The coil of a proximity sensor is wound on this piece, which then goes into a ring-shaped groove in a ferrite core.

- The groove runs from a 10.6 mm post to a 19.6 mm outer wall and is 5.6 mm deep. Fired ferrite strays by up to 2%.
- The winding is 20 turns of litz, about 0.75 mm across.
- Both leads leave through the groove's floor. There the core has two opposite slots, 3 mm wide, that start 6.4 mm from the axis.
- Epoxy must rise through the same slots and fill the groove.
- Temperature -30 to +85 °C; no load but the winding's pull.
- Quantity: 50,000 a year.

Ferrite scatter sets the fits. The bore is 11 mm, 0.4 mm over the post, where 2% is 0.21 mm. The flanges are 19 mm, 0.6 mm under the outer wall, where 2% is 0.39 mm. The height of 5.4 mm leaves 0.2 mm in the groove.

Flanges and drum are 0.8 mm thick, which leaves 3.8 mm between the flanges. Five turns of 0.75 mm fill that width, and four layers make 20. An even number of layers brings start and finish to the same flange.

That flange has two opposite notches, 3 mm wide, in line with the core's slots. They begin 6.7 mm from the axis, so the core's slot reaches 0.3 mm deeper and the inner lead isn't bent over ferrite. One notch takes the leads, and both let epoxy through.

The material is PBT with 30% glass, stiff enough for thin flanges. It is moulded, with two jaws forming the winding room.

The model, in CadQuery:

```python
"""Bobbin."""

import cadquery as cq

GLUE = 0.4                                    # play of a glued seat on fired ferrite, which strays 2%, on the diameter
POST_D = 10.6
LEAD_SLOT_W = 3
BOBBIN_D, BOBBIN_H, BOBBIN_WALL = 19, 5.4, 0.8
BOBBIN_ID = POST_D + GLUE
COIL_ID = BOBBIN_ID + 2 * BOBBIN_WALL


def section(*points):
    """A half section, from (diameter, z) corners, ready to revolve about z."""
    return cq.Workplane("XZ").polyline([(d / 2, z) for d, z in points]).close()


top = BOBBIN_H - BOBBIN_WALL
bobbin = section(
    (BOBBIN_ID, 0), (BOBBIN_D, 0), (BOBBIN_D, BOBBIN_WALL), (COIL_ID, BOBBIN_WALL), (COIL_ID, top),
    (BOBBIN_D, top), (BOBBIN_D, BOBBIN_H), (BOBBIN_ID, BOBBIN_H),
).revolve(360, (0, 0, 0), (0, 1, 0))

lead_slots = (
    cq.Workplane("XY", origin=(0, 0, top))
    .polarArray((COIL_ID / 2 + BOBBIN_D) / 2, 90, 360, 2)
    .slot2D(BOBBIN_D - COIL_ID / 2 - BOBBIN_WALL, LEAD_SLOT_W)   # leads and resin pass here
    .extrude(BOBBIN_WALL)
)

result = bobbin.cut(lead_slots)
```
